If a robot's shoulder overruns, this piece turns with the lower arm and strikes a crushable sleeve on the turret, at one end of the range or the other. It sits on the underside of the shoulder reducer's flange. From the joint's axis, the reducer's body reaches 148 mm, the flange has M12 screws every 15° on a 317 mm circle, and a standing wall begins at 200 mm; the turret's face lies 49 mm below the flange. The sleeves, 31 mm across, are centred at a radius of 168 mm and 32 mm below the flange, and must be met on radii 67° either side of the dog's middle. The blow is 150 kN along the circle. The flange is 35 mm thick and may be drilled 18 mm deep between its screws; in line with one of these places, a locating pin sits 10 mm deep in its far face. We need 300 a year.

Both blows land on one arc of 134°, from 148.5 to 183 mm radius, so a single piece serves both ends of the range. At 47 mm high it covers almost the whole sleeve and clears the turret by 2 mm.

Nine of the flange's own M12 screws hold it on. Their heads sit 17 mm deep in counterbores that open toward the reducer, because the screw circle runs only 10 mm from the inner edge.

Screw friction alone shouldn't take the blow. Four hardened 12 mm dowels do, at 37.5° and 52.5° on each side, midway between screws. Brought to their circle the force is 150 × 168 / 158.5 = 159 kN. The two at the struck end take nearly all of it, about 80 kN each, or 700 MPa in shear. Hardened pins shear at about 95 kN each, so they hold; soft ones would not. All four must bear, so the holes are drilled and reamed through the dog and 18 mm into the flange together, and the two stay a pair.

The material is heat-treated 42CrMo4 flat bar, milled to shape, with its edges broken and painted.

The part in CadQuery (millimetres):

```python
"""J2 stop dog, drawn upside down: z = 0 lies against the reducer's flange, and z points away from it, toward the turret's face."""

import math
import cadquery as cq

CLEARANCE = 13.5  # M12, ISO 273
HEAD = 18  # M12, ISO 4762


def polar(radius, angle):
    return radius * math.cos(math.radians(angle)), radius * math.sin(math.radians(angle))


# The reducer's pin housing
body_d = 296
bolt_circle, m, bolt_count = 317, 12, 24

# A piece of a ring round z, standing on z = 0, with its middle on +x
inner = body_d / 2 + 0.5
outer = 183
half = 67  # degrees
height = 47

grip = 30
screws = 9
dowels = (37.5, 52.5)  # angles from its middle, on both sides

pitch = 360 / bolt_count
dog_bolts = [polar(bolt_circle / 2, pitch * (k - screws // 2)) for k in range(screws)]
dog_dowels = [polar(bolt_circle / 2, side * a) for a in dowels for side in (1, -1)]

piece = (
    cq.Workplane("XY")
    .moveTo(*polar(inner, -half))
    .lineTo(*polar(outer, -half))
    .threePointArc((outer, 0), polar(outer, half))
    .lineTo(*polar(inner, half))
    .threePointArc((inner, 0), polar(inner, -half))
    .close()
    .extrude(height)
    .edges("|Z")
    .fillet(2)
)

# The counterbores are open toward the pin housing.
piece = (
    piece.copyWorkplane(cq.Workplane("XY", origin=(0, 0, height)))
    .pushPoints(dog_bolts)
    .cboreHole(CLEARANCE, HEAD + 5, height - grip)
)

piece = (
    piece.copyWorkplane(cq.Workplane("XY", origin=(0, 0, height)))
    .pushPoints(dog_dowels)
    .hole(m)
)

result = piece
```
